We need the first gear of a robot's shoulder drive, on the servo motor's shaft. Datum is the motor's flange face.

The shaft is 19 mm across and 40 mm long. Its key is 6 mm wide, stands 2.6 mm above the shaft and runs from 5 to 37 mm. The mating gear has module 2, 34 teeth and a 20° pressure angle. Its axis is 54 mm away, and its teeth lie between 24 and 42 mm.

The motor gives 9 N m steadily and 27 at peak, reverses all day and turns at 4,000 rpm when the arm moves at full speed. Gear and pinion run in oil. Backlash shows at the robot's hand, so keep it small. The pinion is fitted to the motor on the bench. 1,200 a year.

The centre distance leaves 20 teeth: 54 = 2 × (20 + 34) / 2. I turn the blank from 16MnCr5, hob it and case-harden it, because the teeth reverse under load all day. The bore is ground afterwards.

The peak puts 27 / 0.02 = 1,350 N on a tooth. Over the gear's 18 mm face that is about 117 MPa at the root, easy for this steel. My own face is 22 mm wide, 2 mm past the gear at each end, so axial tolerances never narrow the contact. 0.05 mm comes off the tooth thickness for backlash.

The piece is 40 mm long and starts 4 mm off the flange. Behind the teeth is a 34 mm hub with an M4 set screw that bears on the key. The keyway lies under a tooth, and nearly 5 mm of metal is left between its corners and the tooth roots.

The model, in FreeCAD:

```python
"""A2 pinion."""

import math
import FreeCAD as App
import Part
from FreeCAD import Vector

LEAD = 0.5  # lead-in chamfer
KEY_WIDTH, KEY_DEPTH = 6, 2.8  # DIN 6885 for a 19 shaft: width, depth in hub
BACKLASH = 0.05
A2_MODULE, A2_PINION, A2_FACE = 2, 20, 18

# A gear on a keyed hub, whose end is at height 0
FACE = A2_FACE + 4
LENGTH = 40
HUB = 34
BORE = 19
SCREW = 4
SCREW_Z = 10


def polar(r, degrees):
    return Vector(r * math.cos(math.radians(degrees)), r * math.sin(math.radians(degrees)), 0)


def turned(points):
    """A piece with the half section (radius, height), turned about z."""
    points = [Vector(r, 0, z) for r, z in points]
    face = Part.Face(Part.makePolygon(points + points[:1]))
    return face.revolve(Vector(0, 0, 0), Vector(0, 0, 1), 360)


def spline(points):
    curve = Part.BSplineCurve()
    curve.interpolate(points)
    return curve.toShape()


def gear_outline(module, teeth, z=0.0, backlash=BACKLASH):
    """Involute teeth of 20 degrees, the first on +x."""
    pitch, angle = module * teeth / 2, math.radians(20)
    base, tip, root = pitch * math.cos(angle), pitch + module, pitch - module * 1.25

    def involute(r):
        a = math.acos(min(base / r, 1))
        return math.tan(a) - a

    def half(r):
        return math.degrees((module * math.pi / 2 - backlash) / (2 * pitch) + involute(pitch) - involute(r))

    foot = root + 0.3 * module
    flank = [(r, half(r)) for r in (foot + (tip - foot) * k / 4 for k in range(5))]
    flank[0] = (foot, half(foot) + math.degrees(0.03 * module / foot))
    edges, step = [], 360 / teeth
    heel = min(flank[0][1] + math.degrees(0.12 * module / root), step / 2 - 0.2)
    for k in range(teeth):
        up = [polar(r, k * step - a) for r, a in flank]
        down = [polar(r, k * step + a) for r, a in flank]
        start, end = polar(root, k * step - heel), polar(root, k * step + heel)
        following = polar(root, (k + 1) * step - heel)
        edges += [
            spline([start] + up),
            Part.makeLine(up[-1], down[-1]),
            spline(down[::-1] + [end]),
            Part.makeLine(end, following),
        ]
    face = Part.Face(Part.Wire(edges))
    face.translate(Vector(0, 0, z))
    return face


low = LENGTH - FACE
hub = turned([(0, 0), (HUB / 2 - LEAD, 0), (HUB / 2, LEAD), (HUB / 2, low), (0, low)])
gear = gear_outline(A2_MODULE, A2_PINION, low).extrude(Vector(0, 0, FACE))
pinion = hub.fuse(gear).removeSplitter()

# bore, with a lead-in at both ends
bore = turned([
    (0, 0),
    (BORE / 2 + LEAD, 0),
    (BORE / 2, LEAD),
    (BORE / 2, LENGTH - LEAD),
    (BORE / 2 + LEAD, LENGTH),
    (0, LENGTH),
])
pinion = pinion.cut(bore)

# keyway
keyway = Part.makeBox(BORE / 2 + KEY_DEPTH, KEY_WIDTH, LENGTH, Vector(0, -KEY_WIDTH / 2, 0))
pinion = pinion.cut(keyway)

# set screw hole: radial, on +x, through one wall of the hub
screw_hole = Part.makeCylinder(SCREW / 2, HUB / 2 + 1 - BORE / 4, Vector(BORE / 4, 0, SCREW_Z), Vector(1, 0, 0))
pinion = pinion.cut(screw_hole)

result = pinion
Part.show(result)
```
